Inside a plastic pipe on a seafloor lander, something must stop an 8 kg instrument case that is slid in from the far end. It is fitted once and stays. The pipe's bore is nominally 160.1 mm, 159 mm at the least.

Three M8 screws enter through the pipe, 41 mm behind the stopping face: two on the upper diagonals and one straight down. The case arrives with a flat ring, 96 mm inside and 154.6 mm outside, and presses with up to 157 N when the lander is snatched. Two cables with 22 mm plugs run through the middle, and a hand must reach past to unplug them. The place is flooded with seawater. 25 a year.

A plain barrel does this and leaves the middle open. It is HDPE, turned from thick pipe and parted off, with an outside of 157.6 mm that still enters the smallest bore with 1.4 mm to spare.

The 7 mm wall leaves a 143.6 mm opening for cables and a hand. It also leaves a 5.5 mm wide band on which the case's ring lands, ample for 157 N.

Three 10 mm holes, 41 mm from the stopping face, match the pipe's screws. They take flanged M8 inserts pressed in from inside, so each screw draws its insert's flange home against the wall.

The ring runs on 13 mm past the screws, 54 mm in all, so the holes are not near an edge. The far end has a 3 mm chamfer outside and a 1 mm one in the bore, where cables pass. The stopping face stays square to keep its full width.

CAD program (build123d, mm):

```python
"""Stop ring: cut from the profile of the release retainer, the ring that holds the case's other end, less its skirt and lip.
The stopping face lies at z = 10 and the screws at z = 51; z points away from the case, and y up."""

import math
from collections import namedtuple
from build123d import *

Case = namedtuple("Case", "od bore length flange spigot root_r lead_in grip")
RELEASE = Case(120, 96, 328, 16, 24, 2, 5.5, 10)
DIAGONALS = (45, 135, 225, 315)
Sleeve = namedtuple("Sleeve", "od wall y start end case_x screw_span left_screws lanyards")
RELEASE_SLEEVE = Sleeve(168.3, 4.1, 200, -333, 467, 131, 462, (45, 135, 270), ())  # inside the frame the lower screw points straight down
RING_WALL, RING_SKIRT, RING_LIP, RING_END, RING_LEAD_IN = 7, 15, 10, 13, 3
RING_PLAY, RING_SEAT_PLAY = 2.5, 0.6  # in the pipe, and on the cap
INSERT_D = 10
Z = Vector(0, 0, 1)
DOWN = (Align.CENTER, Align.CENTER, Align.MAX)


def at(point, z_dir=Z, x_dir=None):
    return Plane(origin=point, x_dir=x_dir, z_dir=z_dir).location


def polar(radius, bearing):
    return radius * math.cos(math.radians(bearing)), radius * math.sin(math.radians(bearing))


def drilled(mouths, d, depth):
    with Locations(*mouths):
        Cylinder(d / 2, depth, align=DOWN, mode=Mode.SUBTRACT)


def turned(profile):
    """Revolves a closed (radius, z) profile about z."""
    with BuildSketch(Plane.XZ) as section:
        Polygon(*profile, align=None)
    revolve(section.sketch, Axis.Z)


def radial_mouths(d, z, bearings):
    return [at((*polar(d / 2, bearing), z), Vector(polar(1, bearing))) for bearing in bearings]


def retainer_sizes(case, sleeve):
    """Outside diameter, and the screws' height above the lip that bears on the cap."""
    return sleeve.od - 2 * sleeve.wall - RING_PLAY, (sleeve.screw_span - case.length) / 2 - case.flange


def retainer_profiles(case, sleeve):
    """Outside and inside, each from the skirt to the mouth."""
    od, screw_z = retainer_sizes(case, sleeve)
    r, top, seat, lip = od / 2, screw_z + RING_END, (case.od + RING_SEAT_PLAY) / 2, case.bore / 2
    return ([(r - RING_LEAD_IN, -RING_SKIRT), (r, RING_LEAD_IN - RING_SKIRT), (r, top - RING_LEAD_IN), (r - RING_LEAD_IN, top)],
            [(seat + 1, -RING_SKIRT), (seat, 1 - RING_SKIRT), (seat, 0), (lip, 0), (lip, RING_LIP),
             (r - RING_WALL, RING_LIP), (r - RING_WALL, top - 1), (r - RING_WALL + 1, top)])


def insert_holes(case, sleeve, bearings=DIAGONALS):
    return radial_mouths(*retainer_sizes(case, sleeve), bearings)


def stop_ring_profiles():
    """The barrel of a release retainer, beyond its lip."""
    outside, inside = retainer_profiles(RELEASE, RELEASE_SLEEVE)
    return [(outside[1][0], RING_LIP), *outside[2:]], inside[5:]


outside, inside = stop_ring_profiles()
with BuildPart() as ring:
    turned(outside + inside[::-1])
    drilled(insert_holes(RELEASE, RELEASE_SLEEVE, RELEASE_SLEEVE.left_screws), INSERT_D, RING_WALL + 1)

result = ring.part
```
